Two infrared parts, an emitter and a receiver, look at the ground through the floor of a small drone, and each needs a shield that also sets its height. Measured down from the board's underside, the floor's 6 mm hole runs from 10.1 to 11.5 mm; the optical part has a 3 mm lens body, a 3.8 mm flange 1 mm thick, a length of 5.15 mm and legs that span 3.04 mm and are soldered into the board. The lens should end about 1 mm inside the mouth, no light may pass from one to the other inside the hub, and 400,000 shields a year go on by robot.

The legs are soldered to the board, so the optical part can trap its own shield and nothing else has to hold it. I make a plain tube, 11.3 mm long, injection moulded in black PP.

A step 5.15 mm below the board sets the height. Above it the bore is 3.2 mm, enough for legs that span 3.04 mm. Below it the bore opens to 3.9 mm, and the 3.8 mm flange seats against the step. The lens then ends 1 mm inside the mouth.

The tube is 5.4 mm across at the mouth, which leaves 0.3 mm all round in the floor's hole, and it ends 0.2 mm short of the floor's outer face. Both bores widen toward their own ends, so two core pins meet at the step and draw out straight. A small chamfer at the mouth helps it into the hole.

CAD program (FreeCAD, mm):

```python
"""Sensor tube. Spacer and light shield, from the board to the floor; the lens's flange holds it against the board.

Drawn upside down: z = 0 is the board's underside, and z runs down to the mouth. The constants that end in _Z are heights over the drone's feet.
"""

import FreeCAD as App
import Part
from FreeCAD import Vector
from math import radians, tan

RIB_DRAFT = 0.6
HUB_Z = 3
LEAD_IN = 0.3
BOARD_Z = 14.5
LED_FLANGE_D = 3.8
LED_L = 5.15
FITTING_Z = HUB_Z + 0.2
TUBE_D, TUBE_BORE_D = 5.4, 3.2
TUBE_SEAT_Z = FITTING_Z + 1 + LED_L  # the lens lies 1 inside the mouth


def lean(height, angle):
    return height * tan(radians(angle))


def drafted(d, z, to, angle):
    """A round boss or core pin, d across at z, that widens toward the height "to"."""
    height = abs(to - z)
    return Part.makeCone(d / 2, d / 2 + lean(height, angle), height, Vector(0, 0, z), Vector(0, 0, to - z))


length, seat = BOARD_Z - FITTING_Z, BOARD_Z - TUBE_SEAT_Z
tube = drafted(TUBE_D, length, 0, RIB_DRAFT)
tube = tube.cut(drafted(TUBE_BORE_D, seat, 0, RIB_DRAFT))
tube = tube.cut(drafted(LED_FLANGE_D + 0.1, seat, length, RIB_DRAFT))
mouth = [e for e in tube.Edges if e.CenterOfMass.z > length - 0.01]
tube = tube.makeChamfer(LEAD_IN / 2, mouth)

result = tube
Part.show(result)
```
